On each side of a robot's upper arm, a hollowed side plate is closed by a cover. Between the two is a 7 mm gap all round, which this part has to fill; it stays visible as a band between two anodised surfaces.

Take the centre of the plate's lower round end as datum, with y to the rear and z toward the elbow. The outline is a 68 mm radius about the datum and a 61 mm radius about z = 150, joined by a bulging 600 mm arc behind and a hollow 200 mm arc in front. The plate's rim is 3 mm wide, the cover's wall 2.5 mm. M3 screws pass from cover to plate at (−48.5, 112), (−59.5, 17), (59.5, 123) and (60.5, −12).

Belts or cables use the space inside, so leave it open. The only load is the clamping of the screws. Left and right sides have the same outline and hole positions; 400 are needed a year.

The part is a flat ring, 7 mm thick, that follows the given outline. Its rim is 4 mm wide, so it covers both the plate's 3 mm rim and the cover's 2.5 mm wall, and takes only 1 mm more from the opening than the plate does.

A 4 mm rim is too narrow for a screw hole. Round each of the four 3.4 mm holes the ring therefore widens to a boss of 5 mm radius, which leaves 3.3 mm of metal for the clamping force. Inside corners have a 6.5 mm radius, so that a stout cutter can clear the opening.

Aluminium 6061-T6 anodises like its neighbours. The ring is milled from plate, because its edge stays in view and a milled edge needs no further dressing. Both faces are plain and the holes go straight through, so the same ring fits left and right.

The model, in OpenSCAD:

```openscad
// Kidney spacer.

$fn = 96;

LINK_LENGTH = 150;
CORNER = 6.5;  // inside corners of pockets
CLEARANCE = 3.4;  // M3
KNEE_R = 68;
LUG_R = 61;
KIDNEY_SPACER_T = 7;
KIDNEY_COVER_SCREWS = [[-48.5, 112], [-59.5, 17], [59.5, 123], [60.5, -12]];
BOSS_R = 5;
SPACER_W = 4;
BACK_R = 600;
HOLLOW_R = -200;  // negative is hollow

// Centre of an arc that touches both the knee and the lug disc.
function arc_centre(radius) =
    let (along = (pow(radius - KNEE_R, 2) - pow(radius - LUG_R, 2) + pow(LINK_LENGTH, 2)) / (2 * LINK_LENGTH))
    [-sqrt(pow(radius - KNEE_R, 2) - pow(along, 2)), along];

function heading(from, to) = atan2(to[1] - from[1], to[0] - from[0]);

// Points of an arc, without its last one, where the next arc starts.
function arc(centre, r, start, end) =
    [for (i = [0 : $fn - 1])
        let (a = start + (end - start) * i / $fn)
        centre + r * [cos(a), sin(a)]];

module kidney_outline() {
    knee = [0, 0];
    lug = [0, LINK_LENGTH];
    back = arc_centre(BACK_R);
    dip = arc_centre(HOLLOW_R);
    polygon(concat(
        arc(knee, KNEE_R, heading(knee, dip), heading(back, knee) + 360),
        arc(back, BACK_R, heading(back, knee), heading(back, lug)),
        arc(lug, LUG_R, heading(back, lug), heading(lug, dip) + 360),
        arc(dip, -HOLLOW_R, heading(dip, lug), heading(dip, knee))
    ));
}

// A pocket inside the outline, with bosses left standing and all corners rounded for the cutter.
module hollow(wall, bosses) {
    offset(r = CORNER)
        difference() {
            offset(r = -wall - CORNER)
                kidney_outline();
            for (at = bosses)
                translate(at)
                    circle(BOSS_R + CORNER);
        }
}

rotate([90, 0, 90])
    linear_extrude(KIDNEY_SPACER_T)
        difference() {
            kidney_outline();
            hollow(SPACER_W, KIDNEY_COVER_SCREWS);
            for (at = KIDNEY_COVER_SCREWS)
                translate(at)
                    circle(d = CLEARANCE);
        }
```
